An angle gauge for feeding end grain past a router cutter is guided by a bar in the table. Datum: the gauge's pivot axis; x is the feed direction.

- Groove: 240 mm long, open at both ends, cutter at its middle. Dovetail with 60° flanks, 11.5 mm across the foot, 8 mm at the mouth, 3.5 mm deep.
- Side play 0.05 to 0.2 mm; must slide by hand without lifting out.
- Two M4 countersunk studs, heads 8.96 mm, point up at x 0 and −30 mm. Nuts on them clamp a flat protractor, which must not be pinched against the table.
- The work slides over the bar from x 19 mm forward and must not touch it.
- The protractor's degree scale, 45 mm in radius behind the pivot, needs a mark to read against.
- Dry workshop, 1,500 a year.

The section is constant, so 6063 aluminium is extruded close to shape. Its flanks are then milled, because side play of 0.15 mm is finer than an extrusion can be relied on to hold. The flanks follow the groove's 60°, which keeps the bar down.

Two heights solve the clamping. Under the protractor the bar is 3.8 mm high and stands 0.3 mm above the table, so the nuts pinch sheet on bar and the gauge stays free. From 6 mm ahead of the pivot it is milled to 3.35 mm, 0.15 mm below the table, and the work passes over it.

The length is 180 mm, with 130 mm ahead of the pivot. When the pivot is level with the cutter, 170 mm still lies in the groove.

The studs enter from below through 4.1 mm holes with 9.2 mm countersinks, which sink their heads. A shallow flute along the top has a fine V at its centre as the index line.

CAD program (CadQuery, mm):

```python
"""Miter bar."""

from math import radians, tan
import cadquery as cq

GROOVE_FOOT = 11.5
GROOVE_DEPTH = 3.5
DOVETAIL = 60
BAR_L, BAR_TAIL, FLUTE_W, FLUTE_DEPTH, INDEX_W = 180, 50, 3, 0.7, 0.5
BAR_PLAY, BAR_SUNK, BAR_LAND = 0.15, 0.15, 0.5  # under the work the bar lies below the table's top
PAD_H, PAD_END = 0.3, 6  # under the protractor it stands above it, so that the thumb nuts never pinch the table
ARC_R = 30
STUD_HOLE = 4.1
STUD_SINK_D = 9.2


def mirrored(half):
    """A whole section from the points of its right half."""
    return half + [(-y, z) for y, z in reversed(half) if y]


def bar_section(stock=0.0):
    """A dovetail with a flute, whose centre line is the index of the degree scale; stock lies on the flanks until they are milled."""
    height, slope = GROOVE_DEPTH + PAD_H, tan(radians(DOVETAIL))
    foot, floor = (GROOVE_FOOT - BAR_PLAY) / 2, height - FLUTE_DEPTH
    side = foot - BAR_LAND / slope
    return mirrored([(side, 0), (side, BAR_LAND + stock * slope), (foot + stock - height / slope, height), (FLUTE_W / 2, height),
                     (FLUTE_W / 2, floor), (INDEX_W / 2, floor), (0, floor - INDEX_W / 2)])


bar = cq.Workplane("YZ", origin=(-BAR_TAIL, 0, 0)).polyline(bar_section()).close().extrude(BAR_L)
bar = bar.cut(
    cq.Workplane("XY", origin=(PAD_END, 0, GROOVE_DEPTH - BAR_SUNK))
    .box(BAR_L, GROOVE_FOOT, GROOVE_DEPTH, centered=(False, True, False))
)
bar = (
    bar.faces("<Z").workplane(origin=(0, 0, 0))
    .pushPoints([(x, 0) for x in (0, -ARC_R)])
    .cskHole(STUD_HOLE, STUD_SINK_D, 90)
)

result = bar
```
